- Turns a robot's two-finger gripper into a cartoon ball hand. Up to 100 a year; only dressed robots get one.
- Datum: the tool face, z along the hand's axis, mm.
- Sits on a spigot Ø73.8 from z 2 to 10, against a ring Ø89 at z 2. The spigot has three M3 threads at z 6.5, at 15°, 135° and 255°.
- Inside: gripper 42 × 26 up to z 90, and a coil of hoses out to 37 from the axis between z 30 and 52.
- Two fingers, 10 wide, swing along x and stick out at the end. They are screwed on after the ball; when open, their lowest screw heads start at x ±25, z 106, and reach x ±30.
- Carries nothing but knocks. Indoors, painted white.

The shape is a closed ball on a narrower cuff, which no simple mould releases in one piece. For a few dozen hands a year, printing in PA12 avoids a split mould and a glued seam.

The ball is Ø102 with its centre at z 62. The gripper's far corner lies 37 mm from that centre, well inside the 48.5 mm inner radius. The ball's skin ends just where the fingers' screw heads begin, so the fingers can be fitted and removed with the ball in place.

The cuff is Ø79 outside and Ø74 inside, a 0.1 mm gap all round the spigot. Three radial 3.4 mm holes take the screws. The wall is 2.5 mm throughout, and a 3 mm fillet softens the crease between cuff and ball.

A 74 × 14 mm slot opens the end. It leaves 2 mm on each side of the fingers and about 7 beyond their screw heads.

The part in build123d (millimetres):

```python
"""Slotted hand ball."""

from build123d import *

CLEAR = {2: 2.4, 2.5: 2.9, 3: 3.4, 4: 4.5, 5: 5.5, 6: 6.6, 8: 9, 12: 14}
RING_T = 2
CUFF_D, CUFF_SCREW_Z, CUFF_ANGLES, BALL_D, BALL_Z, BALL_T = 79, 6.5, (15, 135, 255), 102, 62, 2.5
FINGER_SLOT = (74, 14)


def turned(profile, plane=Plane.XY):
    """A solid of revolution about the plane's z, from (r, z) corners."""
    with BuildPart() as part:
        with BuildSketch(Plane(plane.origin, x_dir=plane.x_dir, z_dir=-plane.y_dir)):
            with BuildLine():
                Polyline(*profile, close=True)
            make_face()
        revolve(axis=Axis(plane.origin, plane.z_dir))
    return part.part


def tube(outside, inside, z0, z1, plane=Plane.XY):
    return turned([(inside / 2, z0), (outside / 2, z0), (outside / 2, z1), (inside / 2, z1)], plane)


def drill(places, d, depth):
    add([tube(d, 0, -depth, 0).moved(place) for place in places], mode=Mode.SUBTRACT)


def cuff_spots(r):
    return [Rot(0, 0, angle) * Pos(r, 0, CUFF_SCREW_Z) * Rot(0, 90, 0) for angle in CUFF_ANGLES]


slotted = True

r, cuff = BALL_D / 2, CUFF_D / 2
with BuildPart() as part:
    for inset, mode in ((0, Mode.ADD), (BALL_T, Mode.SUBTRACT)):
        with BuildSketch(Plane.XZ.rotated((0, 0, 60))) as section:
            with Locations((0, BALL_Z)):
                Circle(r - inset)
            with Locations((0, RING_T)):
                Rectangle(2 * (cuff - inset), BALL_Z, align=(Align.CENTER, Align.MIN))
            split(bisect_by=Plane.YZ)
            fillet(section.vertices().sort_by_distance((cuff, BALL_Z / 2))[0], 3 + inset)
        revolve(mode=mode)
    drill(cuff_spots(cuff + 1), CLEAR[3], 2 * BALL_T)
    if slotted:
        with BuildSketch(Plane.XY.offset(BALL_Z)):
            RectangleRounded(*FINGER_SLOT, 2)
        extrude(amount=r, mode=Mode.SUBTRACT)

result = part.part
```
